A shopping cart is pushed and steered by a bar between its two steel uprights.

- The uprights are 20 mm square tubes with 3 mm corner radii. Their flat inner faces are 436 mm apart, and the bar's ends must bear on them.
- An M6 screw comes through each upright on the bar's axis. It is tightened to 5 Nm into a bought expanding insert, of the kind sold for common tube sizes. The insert has a lug on each side, 3.9 mm wide and 4 mm long, and must not turn with the screw.
- Plastic caps cover the joints. They carry no load and are made to suit the bar.
- Shoppers push or lean with up to 300 N at the middle.
- It should fill an adult's hand comfortably: 20 to 30 mm thick.
- Wet hands, rain and washing. 20,000 a year, at a moderate price.

For a plain grip loaded at its middle, stock round tube is the cheapest answer. I choose 22 × 1.5 mm in mild steel S235, a common size for expanding inserts and within the range for the hand.

If the ends are free to tilt, 300 N gives 300 × 436 / 4 = 33 Nm. The section modulus is 464 mm³, so the stress is 70 MPa against a yield of 235, and the bar bends by about 0.5 mm. Stronger steel would gain nothing.

The tube is sawn square to 436 mm, so its ends bear flat on the uprights and the push goes from steel to steel. A slotting cutter then notches both walls at each end, 4 mm wide and 4 mm deep. The notches face across the uprights, where the tube overhangs their 14 mm flats and bears on nothing anyway. The insert's lugs sit in these notches and keep it from turning while the screw is tightened. Zinc plating protects the tube.

CAD program (CadQuery, mm):

```python
"""Handle bar."""

import cadquery as cq

TUBE = 20
FRAME_HALF = 228
BAR_D = 22
BAR_WALL = 1.5
LUG = 4
INNER_WIDTH = 2 * FRAME_HALF - TUBE

bar = (
    cq.Workplane("XZ")
    .circle(BAR_D / 2)
    .circle(BAR_D / 2 - BAR_WALL)
    .extrude(INNER_WIDTH / 2, both=True)
)

# notches for the inserts' lugs
notches = (
    cq.Workplane("XY")
    .pushPoints([(0, -INNER_WIDTH / 2), (0, INNER_WIDTH / 2)])
    .box(2 * BAR_D, 2 * LUG, LUG)
)

result = bar.cut(notches)
```
